A giant insect's front shin has a 27 mm steel tube inside, and this part is one half of its soft outer shape, on one side of the plane in which the leg lies; 60 are needed a year, for left and right legs. From the knee point the tube runs 637 mm down to a steel rail, 22° from upright, and 30 mm before the rail a 16 mm socket stands out 42 mm from its axis, at 81° to the way down, where a foot 42 mm in diameter begins. At the knee a thigh cover about 54 mm thick meets it at an inside angle of 110°, the weld at the rail needs 5 mm of room, and rain reaches it.

It has to look slender over a 27 mm tube, so the foam is thin: 21 mm radius at the slimmest place, which leaves 7.5 mm over the steel. Toward the knee it swells to 27 mm, and at the ankle, where the heel begins, to 29 mm.

Soft foam is moulded to this shape and then gets a brushed elastic skin that sheds rain. Splitting the leg on its own plane gives each half a flat face with two half-round grooves, one for the tube and one for the socket. It leaves the mould without undercuts and is glued on from the side after all welding. Turned over, the same half fits the other leg.

A ball of 28 mm radius fills the knee, cut on the bisector of the 110° angle so that it meets the thigh evenly. The heel tapers to 21 mm radius at the foot. The lower end stops 5 mm above the rail, clear of the weld.

CAD program (CadQuery, mm):

```python
"""Front shin A. The origin is the leg's hip joint, x points outward and y up; the flat face lies in the XY plane.

The knee point is at (188, 6), and the tube's axis meets the rail's top at (425.3, -585).
"""

import math
import cadquery as cq

BASE_WIDTH = 1000
RAIL = 35
RAIL_X = (BASE_WIDTH - RAIL) / 2
HIP, KNEE, LANDING_Y = (100, -445, 620), (188, 6, 0), -631
TUBE_D = 27
SHIN = [(0, 27), (0.1, 27), (0.35, 23.5), (0.65, 21), (0.85, 22), (1, 26)]
KNEE_R = 28
ANKLE_UP, ANKLE_R = 30, 29  # along the shin from the rail
HEEL_LENGTH, HEEL_ANGLE = 42, 81
BEAD_ROOM = 5  # foam stays clear of the welds at both ends of a leg
FOOT_SOCKET_D = 16
FOOT_ROOT_R = 21


def sin(degrees):
    return math.sin(math.radians(degrees))


def cos(degrees):
    return math.cos(math.radians(degrees))


def smooth(knots, rows, at):
    """The row at a place between the knots, on curves that never overshoot the given rows."""
    steps = [b - a for a, b in zip(knots, knots[1:])]
    rates = [[(v - u) / h for u, v in zip(a, b)] for a, b, h in zip(rows, rows[1:], steps)]
    slopes = [rates[0], *([2 * p * q / (p + q) if p * q > 0 else 0 for p, q in zip(a, b)] for a, b in zip(rates, rates[1:])), rates[-1]]
    k = min(max(sum(knot <= at for knot in knots) - 1, 0), len(steps) - 1)
    t, h = (at - knots[k]) / steps[k], steps[k]
    return [(1 + 2 * t) * (1 - t) ** 2 * a + t * (1 - t) ** 2 * h * p + t * t * (3 - 2 * t) * b + t * t * (t - 1) * h * q for a, b, p, q in zip(rows[k], rows[k + 1], slopes[k], slopes[k + 1])]


def even(rows, count):
    knots = [0]
    for a, b in zip(rows, rows[1:]):
        knots.append(knots[-1] + math.hypot(b[0] - a[0], b[1] - a[1]))
    return [smooth(knots, rows, knots[-1] * k / (count - 1)) for k in range(count)]


def rod(start, direction, length, d):
    return cq.Workplane(cq.Plane(start, (0, 0, -1), direction)).circle(d / 2).extrude(length)


# the leg's plane
knee = cq.Vector(*KNEE)
landing = cq.Vector(math.hypot(RAIL_X - HIP[0], LANDING_Y - HIP[1]), RAIL - HIP[2], 0)
down = (landing - knee).normalized()
ankle = landing - down * ANKLE_UP
length = (ankle - knee).Length

# the limb along x, with the ball of the knee, halved at its plane
sections = [
    cq.Workplane(cq.Plane((s, 0, 0), (0, 0, -1), (1, 0, 0))).circle(r).val()
    for s, r in even([(part * length, r) for part, r in SHIN], 9)
]
limb = (
    cq.Workplane(obj=cq.Solid.makeLoft(sections))
    .union(cq.Workplane("XY").sphere(KNEE_R, direct=(-1, 0, 0)))
    .cut(cq.Workplane("XY").rect(3 * length, 200).extrude(-100))
)
shin_plane = cq.Plane(knee, down, (0, 0, 1))
limb = cq.Workplane(obj=limb.val().moved(cq.Location(shin_plane)))

# the heel
heel_plane = cq.Plane(ankle, down, (0, 0, 1)).rotated((0, 0, HEEL_ANGLE))
outline = [(-ANKLE_R * cos(a), ANKLE_R * sin(a)) for a in (20, 45, 70, 90)]
outline += [(HEEL_LENGTH / 2, (ANKLE_R + FOOT_ROOT_R) / 2), (HEEL_LENGTH, FOOT_ROOT_R)]
heel = (
    cq.Workplane(heel_plane)
    .moveTo(outline[0][0], 0)
    .lineTo(*outline[0])
    .spline(outline[1:], includeCurrent=True)
    .lineTo(HEEL_LENGTH, 0)
    .close()
    .revolve(180, (0, 0, 0), (1, 0, 0))
)

# the ends: the knee's mitre and the room for the weld at the rail
beyond_knee = cq.Workplane(cq.Plane(knee, (0, 0, 1), knee.normalized() + down)).rect(200, 200).extrude(-100)
below_foam = cq.Workplane("XZ", origin=(landing.x, landing.y + BEAD_ROOM, 0)).rect(300, 200).extrude(100)

result = (
    limb.union(heel)
    .cut(beyond_knee)
    .cut(below_foam)
    .cut(rod(knee - down * 40, down, (landing - knee).Length + 80, TUBE_D))
    .cut(rod(ankle, heel_plane.xDir, HEEL_LENGTH + 1, FOOT_SOCKET_D))
)
```
